Please design the sealing half of a two-part CF63 flange. A loose ring round it takes the bolts; this piece presses the copper gasket and connects to the coupling behind. Datum: the ring's mating face when clamped.

The knife tip belongs on 77.2 mm, 0.65 mm deep, with its outer flank falling outward at 20°. The ring has an 82.55 mm pocket with its floor at 9.5 mm, then a 64.5 mm bore to its back at 17.5 mm. It must turn by hand and slide back 2 mm. Behind it waits a 304L collar with a 63.6 mm socket, from 19.5 mm to a ledge at 25 mm; the hole beyond is 58.2 mm. That joint is vacuum-tight and made from inside.

The clamping load is 100 kN and the pull from the coupling up to 500 N. Keep 50 mm clear. Ultra-high vacuum, 250 °C bakes, 400 pieces a year.

The clamping load should run straight from the ring to the gasket, so the head is a thick ring with the knife edge above its shoulder. At 82.4 mm across it has 0.15 mm of play in the pocket. The shoulder bears between 64.5 and 81.4 mm, about 1,940 mm², so 100 kN presses it with 52 MPa.

The 20° flank runs on to the rim, since no recess wall stands in the tool's way here. Inside the tip a steep 70° flank drops to a floor 1.2 mm deep.

The neck is 63.5 mm outside, which clears the ring's bore by 0.5 mm all round, and it reaches the collar's ledge at 25 mm. Its 60.2 mm bore leaves a 1.65 mm wall. Being wider than the hole beyond, it also leaves a small inside corner where the weld can be made.

It is turned from 304L hollow bar in two chuckings. The knife edge is cut last and protected at once, because a nick across it would leak.

CAD program (FreeCAD, mm):

```python
"""Insert."""

from math import radians, tan

import FreeCAD as App
import Part
from FreeCAD import Vector

EDGE_BREAK = 0.2
RECESS_D, FLOOR_DEPTH = 82.55, 1.2
KNIFE_D, KNIFE_DEPTH = 77.2, 0.65
FLANK_ANGLE, STEEP_ANGLE = 20, 70  # outside and inside the knife's tip
FLOOR_D = KNIFE_D - 2 * (FLOOR_DEPTH - KNIFE_DEPTH) / tan(radians(STEEP_ANGLE))
KNIFE = [(KNIFE_D / 2, -KNIFE_DEPTH), (FLOOR_D / 2, -FLOOR_DEPTH)]
RIM_CHAMFER = 0.5
INSERT_D, INSERT_BORE = RECESS_D - 0.15, 60.2
POCKET_DEPTH = 9.5
TUBE_D = 63.5
LEDGE_Z = 25
NECK_STEPS = [(TUBE_D, LEDGE_Z)]  # the insert's neck


def flank(d):
    """The point (r, z) of the knife's outer flank at diameter d."""
    return d / 2, -KNIFE_DEPTH - (d - KNIFE_D) / 2 * tan(radians(FLANK_ANGLE))


def stepped(depth, steps, bore):
    """The points (r, z) of a stepped neck, from the depth at which it starts round to the end of its bore."""
    points = []
    for d, end in steps:
        points += [(d / 2, -depth), (d / 2, -end)]
        depth = end
    return [*points, (bore / 2, -depth)]


shoulder, neck = (INSERT_D / 2, -POCKET_DEPTH), stepped(POCKET_DEPTH, NECK_STEPS, INSERT_BORE)
section = [
    (shoulder[0] - RIM_CHAMFER, shoulder[1]),
    (shoulder[0], shoulder[1] + RIM_CHAMFER),
    flank(INSERT_D),
    *KNIFE,
    (INSERT_BORE / 2, -FLOOR_DEPTH),
    (neck[-1][0], neck[-1][1] + EDGE_BREAK),
    (neck[-1][0] + EDGE_BREAK, neck[-1][1]),
    *reversed(neck[:-1]),
]
profile = Part.Face(Part.makePolygon([Vector(r, 0, z) for r, z in [*section, section[0]]]))

result = profile.revolve(Vector(0, 0, 0), Vector(0, 0, 1), 360)
Part.show(result)
```
